An arm lever in a body-worn support needs a soft end to its upward swing. The lever carries a 6 mm steel peg that runs in a curved slot around the hinge. The slot's centreline has a radius of 11 mm; it is 6.3 mm wide and 7.5 mm deep, with a flat floor and a round end. The peg's tip clears the floor by 0.5 mm.

At the end of travel, the centre of the slot's round end lies 99 degrees beyond the peg's centre. The part sits in that remaining length and must stay there without help. The lever's face sweeps 1 mm above the slot's mouth.

Rated load on the stop is 10 N m. If a wearer lets go of an unlatched arm, it also has to absorb an estimated 4 J. Quantity: 200 a year.

10 N m at a radius of 11 mm is 909 N. Over a section of 6.5 × 6 mm that is 23 MPa, so the buffer needs a hard, tough elastomer. I choose polyurethane of 95 Shore A, cut from 6 mm sheet, which needs no mould.

The outline is a curved bar with round ends, on the slot's own 11 mm radius. At 6.5 mm wide it is 0.2 mm wider than the slot, so it presses in and stays. It fills the slot from the round end up to the point where the peg touches it at the end of travel.

Squeezed polyurethane keeps its volume and has to go somewhere. The 6 mm thickness leaves 1.5 mm below the slot's mouth for it to swell into, clear of the passing lever. Catching a loose arm is still to be tested.

CAD program (CadQuery, mm):

```python
"""Lift buffer. It stands on z = 0, about the hinge's axis. The sheet is polyurethane rubber of 95 Shore A."""

import math
import cadquery as cq

STOP_R = 11
STOP_PEG_D = 6
BUFFER_ARC, BUFFER_W, BUFFER_T = 100, 6.5, 6  # fills the slot beyond the peg's travel, with room to swell; it is also meant to catch a loose arm
PEG_ARC = 2 * math.degrees(math.asin(STOP_PEG_D / 2 / STOP_R))


def arc_slot(radius, width, swing, peg):
    """A slot about +Y in which a peg swings so far each way."""
    half = math.radians(swing) - (width - peg) / 2 / radius
    s, c = math.sin(half), math.cos(half)
    inner, outer = radius - width / 2, radius + width / 2
    tip_x, tip_y = radius * s + width / 2 * c, radius * c - width / 2 * s
    return (
        cq.Workplane("XY")
        .moveTo(-outer * s, outer * c)
        .threePointArc((0, outer), (outer * s, outer * c))
        .threePointArc((tip_x, tip_y), (inner * s, inner * c))
        .threePointArc((0, inner), (-inner * s, inner * c))
        .threePointArc((-tip_x, tip_y), (-outer * s, outer * c))
        .close()
    )


def buffer_outline():
    return arc_slot(STOP_R, BUFFER_W, (BUFFER_ARC - PEG_ARC) / 2, STOP_PEG_D)


result = buffer_outline().extrude(BUFFER_T)
```
